- Side blade of a digging grab's shell, on the right. The shell must cut 600 mm wide and presses with about 55 kN at its edge.
- Datum: the ground under the grab's centre, with the shell open; y outward, z up.
- The main edge plate has its inner face at y = 681 and is 170 mm high. That face is bevelled at the bottom, up to z = 27.
- The shell's side plate ends above, on a line from (188, 137) to (681, 170). Its inner face is 280 mm from the shell's middle. The doubler that holds the push link's pin stands on the same line, from y = 168 to 188.
- When shut, this blade faces the other shell's blade along its lower side. The main edges must touch first. The shell swings about a pin at (80, 97), and is shut when the main edge's lip, at (700, 0) when open, reaches the closing plane at y = 0.
- Abrasive soil and stones.
- 120 a year.

Stones and sand wear this piece first, so it is 450 HB wear steel, 20 mm thick. That takes it from the side plate's inner face out to half of the 600 mm cut.

The bevel is on the inside face, at 35 degrees from a 6 mm land. The outer face stays flat and cuts the trench wall at full width, while soil is turned into the shell. The land keeps the edge from chipping.

The lower side runs from z = 15.5 at the heel to 0.5 at the tip. With the shell shut, that holds it 0.5 to 0.9 mm back from the closing plane, so the main edges meet first. The front end follows the edge plate's own bevel. The heel has a 20 mm radius.

The blank is laser-cut and serves both hands; only the face that gets the milled bevel differs.

CAD program (CadQuery, mm):

```python
"""Right cutter, drawn flat: x and y here are the brief's y and z, from the same datum; z runs outward from the inner face, 280 mm from the shell's middle."""

from math import atan2, cos, degrees, hypot, radians, sin, tan
import cadquery as cq


def polar(centre, radius, angle):
    return centre[0] + radius * cos(radians(angle)), centre[1] + radius * sin(radians(angle))


def bearing_of(a, b):
    return degrees(atan2(b[1] - a[1], b[0] - a[0]))


def gap_between(a, b):
    return hypot(b[0] - a[0], b[1] - a[1])


EDGE_Y, EDGE_H, EDGE_T, EDGE_LAND, EDGE_BEVEL = 706, 170, 25, 6, 35
CUTTER_T, CUTTER_HEEL_Y, CUTTER_HEEL_Z, CUTTER_HEEL_H, CUTTER_HEEL_R = 20, 165, 15.5, 136, 20
EDGE_BEVEL_H = (EDGE_T - EDGE_LAND) / tan(radians(EDGE_BEVEL))
CUTTER_LIP = (CUTTER_HEEL_Y, CUTTER_HEEL_Z), (EDGE_Y - EDGE_LAND, 0.5)


def bevel_tool(edge, z, angle, length):
    """The wedge that a bevel takes off: the metal lies left of the edge and rises from z; a negative angle cuts the underside."""
    (x, y), way = edge[0], radians(bearing_of(*edge))
    rise = length * tan(radians(angle))
    plane = cq.Plane(origin=(x, y, z), xDir=(-sin(way), cos(way), 0), normal=(cos(way), sin(way), 0))
    return (
        cq.Workplane(plane)
        .polyline([(-5, -5 * rise / length), (length, rise), (-5, rise)])
        .close()
        .extrude(gap_between(*edge))
    )


def run_out(edge, by=30):
    way = bearing_of(*edge)
    return polar(edge[0], -by, way), polar(edge[1], by, way)


CUTTER_LINE = run_out(CUTTER_LIP)


def cutter_blank():
    inside = EDGE_Y - EDGE_T
    tip = (CUTTER_LIP[1][0] - CUTTER_LIP[1][1] * tan(radians(EDGE_BEVEL)), CUTTER_LIP[1][1])
    return (
        cq.Workplane("XY")
        .polyline([CUTTER_LIP[0], tip, (inside, EDGE_BEVEL_H), (inside, EDGE_H), (CUTTER_HEEL_Y, CUTTER_HEEL_H)])
        .close()
        .extrude(CUTTER_T)
        .edges("|Z")
        .edges(cq.selectors.NearestToPointSelector((*CUTTER_LIP[0], CUTTER_T / 2)))
        .fillet(CUTTER_HEEL_R)
    )


# The right cutter is bevelled on its inner face
result = cutter_blank().cut(bevel_tool(CUTTER_LINE, CUTTER_T - EDGE_LAND, -EDGE_BEVEL, 2 * CUTTER_T))
```
